- Roof of a small quadcopter's body and seat for its battery.
- Measured from the craft's middle, nose toward −y, it rests on eight 6 mm hexagon posts with M3 threads at (±15, ±26.6) and (±12.2, ±65.7).
- The battery, up to 80 mm long, lies on the rear part and is held by two 16 mm straps. Its soft wrap must not rest on anything proud.
- A camera with a 14 mm lens looks out between the nose posts and tilts up to 30°.
- Propeller circles, 63.5 mm in radius about (±85.1, ±66.5), need 2 mm of room or more.
- At full throttle the payload presses down with 50 N.
- Used outdoors. 800 a year; the whole craft is built to a tight price.

Fifty newtons between post pairs 53 mm apart make 665 N·mm. Across the middle, with two strap slots taken out, 3 mm sheet keeps about 51 mm³, so the stress is 13 MPa. Cheap phenolic laminate bears that easily, and routing cuts outline, slots and holes without tooling.

The rear four holes are countersunk for flush screws, because the battery lies on them. The heads are the small 5.5 mm kind, which leaves about 1.1 mm of flat face beside the tail holes. The front four are plain 3.2 mm holes, as nothing rests there.

Each strap slot is 20 x 3 mm and runs nearly parallel to the edge beside it, leaving more than 2 mm of flat face. Its rims are chamfered 0.5 mm so that they don't cut the strap.

A notch about 15 mm deep opens the nose above the lens. The sides pass the propellers by about 4 mm.

The part in build123d (millimetres):

```python
"""Top plate."""

from build123d import *

END_POST = (12.2, 65.7)  # standoffs at nose and tail; a 19 mm camera sits behind the nose pair in the owner's TPU mount, its lens between them
MID_POST = (15, 26.6)  # standoffs before and behind the stack
CLEAR_D = 3.2  # ISO 273, fine
SUNK_HEAD = (6, 0.2)  # DIN 7991, 90 degrees: diameter, rim
DECK_HEAD = (5.5, 0.1)  # small head, 90 degrees, for holes near an edge
SINK_D, DECK_SINK_D = (d + 2 * rim for d, rim in (SUNK_HEAD, DECK_HEAD))  # the countersinks that leave the heads flush
CORNER_R = 2
PLATE_T = 3
PLATE_CHAMFER = 0.5
NOSE_Y = -70.3
NOSE = [(14.3, NOSE_Y, CORNER_R), (17, -67.3, CORNER_R)]
TAIL_NECK = 18.8  # half width
TAIL = [(TAIL_NECK, 38, 3), (20.1, 42, CORNER_R), (16.2, 69.2, 4), (9.7, 71.1, 5), (0, 68, 12)]
CAMERA_NOTCH = [(0, -54.7, 5), (6, -57.2, CORNER_R), (7, -67.5, CORNER_R), (9.7, NOSE_Y, CORNER_R)]
SHOULDER = [(22.3, -11.2, CORNER_R), (21, -7.3, 3)]
STRAP_SLOT = (20, 3)  # for 16 mm battery straps
STRAP_SLOT_R = 1.2
STRAP_AT = [(14.8, 9.6, 2), (13.6, 50, 8)]  # x, y, degrees by which the slot leans in toward the tail


def pair(x, y):
    return [(-x, y), (x, y)]


def both_sides(half):
    return half + [(-x, y, r) for x, y, r in reversed(half) if x]


FRONT_POSTS = [p for x, y in (END_POST, MID_POST) for p in pair(x, -y)]
REAR_POSTS = [p for x, y in (MID_POST, END_POST) for p in pair(x, y)]
STRAP_SLOTS = [(side * x, y, 90 + side * lean) for x, y, lean in STRAP_AT for side in (-1, 1)]


def outline(corners):
    """A polygon with each corner rounded to its own radius."""
    with BuildSketch() as shape:
        Polygon(*[(x, y) for x, y, _ in corners], align=None)
        for x, y, r in corners:
            fillet(shape.vertices().sort_by_distance((x, y, 0))[0], r)
    return shape.sketch


def top_outline():
    return outline(both_sides([*CAMERA_NOTCH, *NOSE, *SHOULDER, *TAIL]))


def slot_places(slots):
    return [Location((x, y), angle) for x, y, angle in slots]


def from_above(places, z, angle=0):
    return [Location((x, y, z), angle) for x, y in places]


def rims(piece):
    """All edges of the two flat faces."""
    levels = piece.edges().group_by(Axis.Z)
    return levels[0] + levels[-1]


with BuildPart() as plate:
    extrude(top_outline(), PLATE_T)
    with BuildSketch(), Locations(*slot_places(STRAP_SLOTS)):
        RectangleRounded(*STRAP_SLOT, STRAP_SLOT_R)
    extrude(amount=PLATE_T, mode=Mode.SUBTRACT)
    chamfer(rims(plate), PLATE_CHAMFER)
    with Locations(*FRONT_POSTS):
        Hole(CLEAR_D / 2)
    # Flush screws under the battery
    with Locations(*from_above(REAR_POSTS, PLATE_T)):
        CounterSinkHole(CLEAR_D / 2, DECK_SINK_D / 2, counter_sink_angle=90)

result = plate.part
```
